Each end of a servo motor's stator needs an insulating piece that keeps the wire 3 mm from the steel and holds the turns in place while a needle winds them. The steel face has a 29 mm bore and nine teeth, 4.7 mm wide; the slots between them reach from 15.7 to 21.2 mm, measured along the tooth, and open inward by 2.2 mm. Three 2.2 mm holes lie on tooth centres, 22.8 mm from the axis and 120 degrees apart. Within the slots the wire lies in liners 0.5 mm thick, which stand 2.5 mm into this piece. The winding stands 3.4 mm high on this piece, runs at up to 155 °C and is later soaked in resin. A 28.2 mm rotor turns inside. The steel, 50.1 mm across, is shrunk into a housing from the rear, and the piece at its front end enters a 49 mm bore there, left as extruded. A motor takes two, so 40,000 a year.

Heat of 155 °C, resin and fine walls point to glass-filled PPS, injection-moulded. The mould parts on the face that lies on the steel.

The plate is 3 mm thick, which is the distance asked for between wire and core; over the end of a liner the way is as long, 2.5 + 0.5 mm. It is 48 mm across and clears the 49 mm bore by 0.5 mm all round; its own bore of 29.4 mm stays behind the steel's. The slot openings are 0.1 mm wider than the steel's on every side, and the pegs have the same 0.1 mm of play all round, so the plate can't shift over a slot. With pegs of 1.9 mm the play would be 0.15 mm, and the plate could narrow a slot by 0.05 mm and catch a liner.

Behind the coils stands a nine-sided wall, about 1 mm thick, with a flat side at each tooth. Toward the bore each tooth has a horn 7.6 mm wide. Both are 4.5 mm high, 1.1 mm more than the winding, so the outer turns can't slip off.

Three pegs, 2.0 mm across and 3 mm long, locate the cap until the resin sets. Turned over, the same part fits the other end, and one mould serves both.

The part in CadQuery (millimetres):

```python
"""End cap."""

from math import cos, radians, sin
import cadquery as cq

DRAFT_OUT = 1
STATOR_BORE = 29
SLOTS = 9
TOOTH_W, TIP_BACK, YOKE_FACE, SLOT_MOUTH, SLOT_CORNER = 4.7, 15.7, 21.2, 2.2, 0.7  # the steel's teeth and slots
PEG_R, PEG_D, PEG_PLAY, PEG_LENGTH, PEGS = 22.8, 2.2, 0.2, 3, 3  # PEG_PLAY, on the diameter, is at most twice CAP_PLAY, or the plate can catch a liner
CAP_D, CAP_BORE, CAP_T, CAP_H, CAP_WALL, CAP_HORN, CAP_PLAY = 48, 29.4, 3, 7.5, 0.9, 7.6, 0.1  # the rim passes the housing's bore as extruded
SLOT_PITCH = 360 / SLOTS


def beside_slot(along, across):
    """A point given along and across the tooth below a slot, seen from the slot's own centre line."""
    c, s = cos(radians(SLOT_PITCH / 2)), sin(radians(SLOT_PITCH / 2))
    return along * c + across * s, across * c - along * s


def slot_corners(inside=STATOR_BORE / 2 - 1):
    """One slot about the x axis, from its mouth round to its mouth."""
    half = radians(SLOT_PITCH / 2)
    throat = beside_slot(TIP_BACK, (TIP_BACK * sin(half) - SLOT_MOUTH / 2) / cos(half))
    side = [(inside, -SLOT_MOUTH / 2), throat, beside_slot(TIP_BACK, TOOTH_W / 2), beside_slot(YOKE_FACE, TOOTH_W / 2)]
    return [*side, (YOKE_FACE / cos(half), 0), *[(x, -y) for x, y in side[::-1]]]


corner, horn_back, wall_face = 1 / cos(radians(SLOT_PITCH / 2)), TIP_BACK - CAP_PLAY, YOKE_FACE + 2 * CAP_PLAY
slot = (
    cq.Workplane("XY")
    .polyline(slot_corners())
    .close()
    .offset2D(CAP_PLAY, "intersection")
    .extrude(CAP_T)
    .edges("|Z")
    .filter(lambda e: abs(e.Center().y) > SLOT_MOUTH or e.Center().x > YOKE_FACE)  # all but the mouth and throat
    .fillet(SLOT_CORNER + CAP_PLAY)
)
cap = cq.Workplane("XY").circle(CAP_D / 2).circle(CAP_BORE / 2).extrude(CAP_T)
for i in range(SLOTS):
    cap = cap.cut(slot.rotate((0, 0, 0), (0, 0, 1), (i + 0.5) * SLOT_PITCH))

# a wall behind the coils and a horn on each tooth keep the turns in
top = cq.Workplane("XY", origin=(0, 0, CAP_T))
wall = (
    top.polygon(SLOTS, 2 * (wall_face + CAP_WALL + 0.2) * corner)
    .extrude(CAP_H - CAP_T, taper=DRAFT_OUT)
    .cut(
        cq.Workplane("XY", origin=(0, 0, CAP_T))
        .polygon(SLOTS, 2 * wall_face * corner)
        .extrude(CAP_H - CAP_T, taper=-DRAFT_OUT)
    )
    .rotate((0, 0, 0), (0, 0, 1), SLOT_PITCH / 2)
)
horns = (
    cq.Workplane("XY", origin=(0, 0, CAP_T))
    .polarArray((CAP_BORE / 2 + horn_back) / 2, 0, 360, SLOTS)
    .rect(horn_back - CAP_BORE / 2, CAP_HORN)
    .extrude(CAP_H - CAP_T, taper=DRAFT_OUT / 2)
)
pegs = (
    cq.Workplane("XY")
    .polarArray(PEG_R, 0, 360, PEGS)
    .circle((PEG_D - PEG_PLAY) / 2)
    .extrude(-PEG_LENGTH, taper=DRAFT_OUT / 2)
)

result = cap.union(wall).union(horns).union(pegs)
```
